The folding legs of a small quadcopter must splay to stand and swing plumb to pack. This part is the hinged upper end of one leg. Sizes are from the hinge pin's axis.
- Pin: steel, 1.5 × 8 mm, knurled to 1.6 over the middle 5 mm, fixed in this part.
- Rod: 1.8 mm carbon, starting 6.5 from the pin. The foot is at 77.5.
- Frame slot: 5.3 mm wide.
- Outer stop: a level face 2.5 above the pin, reaching 6.8 outward. The leg must stop on it at 25.5° from plumb.
- Inner stop: an upright face 2.5 inward, reaching 5 below the pin. The leg must be plumb on it.
- A torsion spring round the pin, 2.4 mm in outside diameter and 2.2 wide, pushes the leg outward. One of its ends, 4 mm long, bears on this part.
- Landing: 8.4 N across the foot, towards the outer stop.
- Four per toy, 400,000 a year.

Landing sets the material. The foot's 8.4 N acts 71 mm from the base of the rod's socket, and a 4.6 mm round with a 1.92 mm bore sees about 64 MPa there. Plain ABS would yield, so the part is injection moulded in PA6 with 30 % glass.

A toe reaches 6.4 mm outward and meets the upper stop with a short flat cut at the splay angle. The stop force is then 8.4 × 77.5 / 6.4 = 102 N; a shorter toe would raise it. The toe deepens towards the block, where its bending is greatest. The block's inner flat, 2.5 mm from the pin, stops the leg plumb.

A slot 2.5 mm wide, open on the inner side, takes the spring, and its back wall gives the spring's end a face to push on. A cheek 1.25 mm thick remains on each side for the pin. The rod is glued 6 mm deep.

The part in CadQuery (millimetres):

```python
"""Leg root. Knuckle of a leg, along -z from its pin, with the toe that is its outer stop"""

import math
import cadquery as cq

DRAFT = 1.0
PIN_D = 1.5
PIN_GRIP = 0.01
ROOT_W = 5
LEG_SPLAY = 25.5
GLUE_GAP = 0.12
KNUCKLE_R, TOE_L, LEG_BLOCK_L, LEG_ROOT_L, LEG_SOCKET_D, ROD_START = 2.2, 6.4, 6.5, 12.5, 4.6, 6.5
SPRING_ROOM_W, SPRING_ROOM_L, SPRING_WALL_X = 2.5, 5.5, 1.55
ROD_D = 1.8


def sin(angle):
    return math.sin(math.radians(angle))


def cos(angle):
    return math.cos(math.radians(angle))


def polar(r, angle):
    return r * cos(angle), r * sin(angle)


def cone(d, height, draft=DRAFT):
    """A drafted round of diameter d at z = 0 that narrows over height, upward or downward."""
    return (
        cq.Workplane("XY")
        .workplane(invert=height < 0)
        .circle(d / 2)
        .extrude(abs(height), taper=draft)
    )


def spring_room():
    return (
        cq.Workplane("XY")
        .box(2 * ROOT_W, SPRING_ROOM_W, 2 * SPRING_ROOM_L)
        .translate((SPRING_WALL_X - ROOT_W, 0, 0))
    )


half = ROOT_W / 2
on_stop = lambda out: (half * sin(LEG_SPLAY) + out * cos(LEG_SPLAY), half * cos(LEG_SPLAY) - out * sin(LEG_SPLAY))

root = (
    cq.Workplane("XZ")
    .polyline([
        (-KNUCKLE_R, 0), (-half, -half), (-half, -LEG_BLOCK_L), (half, -LEG_BLOCK_L), (half, -half - 1),
        (on_stop(TOE_L)[0], on_stop(TOE_L)[1] - 0.8), on_stop(TOE_L), on_stop(TOE_L - 1.5),
        polar(KNUCKLE_R, 90 - LEG_SPLAY),
    ])
    .threePointArc(polar(KNUCKLE_R, 120), (-KNUCKLE_R, 0))
    .close()
    .moveTo(0, 0)
    .circle((PIN_D - PIN_GRIP) / 2)
    .extrude(half, both=True)
    .faces(">Y").edges(cq.selectors.RadiusNthSelector(0)).chamfer(0.3)
)

result = (
    root.union(cone(LEG_SOCKET_D, LEG_BLOCK_L - LEG_ROOT_L).translate((0, 0, -LEG_BLOCK_L)))
    .cut(spring_room())
    .faces("<Z").workplane(origin=(0, 0, 0))
    .cskHole(ROD_D + GLUE_GAP, 2 * (ROD_D / 2 + 0.33), 90, depth=LEG_ROOT_L - ROD_START)
)
```
